- Seals and holds the supply lead where it leaves a servo's case. Mud and splashes outside, grease inside.
- Datum: middle of the case's end face, at the joint with the bottom cover; x outwards, z up.
- The notch in the case is 6 mm wide and 5.6 high, open at the joint, through a wall 3.75 mm thick. The cover closes it from below.
- Lead: three round wires, 1.3 mm each, side by side, their centres at z 4.0.
- Up to z 2.7 the case's inner mouth is a cylinder of radius 8.55, its axis at x -9.65. The cover's O-ring seals against that surface and must find it unbroken across the notch.
- A control board 0.8 mm thick lies in that mouth, its top at z 2.7. It backs the part from below there.
- Outside, it may stand out 1.5 mm at most.
- The lead gets tugged; it must not pull the part out.
- 5,000 a year.

It has to seal on three things: the notch, the wires and the cover's ring. NBR stands grease, and moulding gives the shape in one shot.

- The body is 6.7 wide and 6.2 high for a notch of 6 x 5.6. It is squeezed by about a tenth both ways, and in height by up to a sixth over the board, where 3.5 mm of rubber has 2.9 mm of room. This seals the notch and grips the wires.
- A flange 0.8 thick and 7.8 wide lies on each face of the wall, the inner one only above z 2.7, so a tug in either direction is held by the case. The outer one stands out only 0.8.
- The wires pass through one flat slot, 3.9 x 1.3, as wide and high as the three together, so that the squeeze closes on them from outside. The squeeze alone doesn't seal between them: round wires leave four three-cornered gaps in a flat slot, 0.18 mm² each, and the rubber can't reach the bottom of these. Neutral-cure silicone sealant fills them over the slot's whole 5.35 mm, about 4 mm³ in all. The wires are first drawn through dry, so that their ends stay clean for soldering; the stretch that will lie in the slot is then coated all round and drawn in. The sealant is of the alkoxy type, which doesn't attack copper.
- The lower 2.7 mm is hollowed to R8.55 on the mouth's axis. This carries the case's sealing surface on across the notch.

CAD program (CadQuery, mm):

```python
"""Grommet. Drawn from the middle of the case's end face, at the joint with the bottom cover.

A_X and BAY_X1 count from the case's middle, LEDGE_Z and LEAD_Z from its underside.
"""

import cadquery as cq

A_X = -10.6  # the axes of the mouth's two round ends lie this far to either side of the case's middle
CASE_L = 40.5
COVER_H = 2.7
LEAD_IN = 0.3
ROOM_R = 8.55  # motor bore and mouth
LEDGE_Z = 5.4  # the control board lies against it
BAY_X1 = 16.5
FLANGE_W, FLANGE_T, LEAD_Z = 7.8, 0.8, 6.7  # grommet
GROMMET_W, GROMMET_H = 6.7, 6.2  # squeezed by a tenth in its notch, so that it seals and grips the lead
LEAD_D = 1.3  # 22 AWG

wall = CASE_L / 2 - BAY_X1
body = cq.Workplane("XY").center(-wall / 2, 0).rect(wall, GROMMET_W).extrude(GROMMET_H)
flanges = (
    cq.Workplane("XY")
    .pushPoints([(FLANGE_T / 2, 0), (-wall - FLANGE_T / 2, 0)])
    .rect(FLANGE_T, FLANGE_W)
    .extrude(GROMMET_H)
    .edges("|Z")
    .fillet(LEAD_IN)
)
mouth = cq.Workplane("XY", origin=(-A_X - CASE_L / 2, 0, 0)).circle(ROOM_R).extrude(LEDGE_Z - COVER_H)
lead = (
    cq.Workplane("YZ", origin=(0, 0, LEAD_Z - COVER_H))
    .slot2D(3 * LEAD_D, LEAD_D)  # silicone sealant fills the gaps between the round wires
    .extrude(2 * wall, both=True)
)
grommet = (
    body.union(flanges)
    .cut(mouth)  # continues the mouth, for the cover's seal
    .cut(lead)
)

result = grommet
```
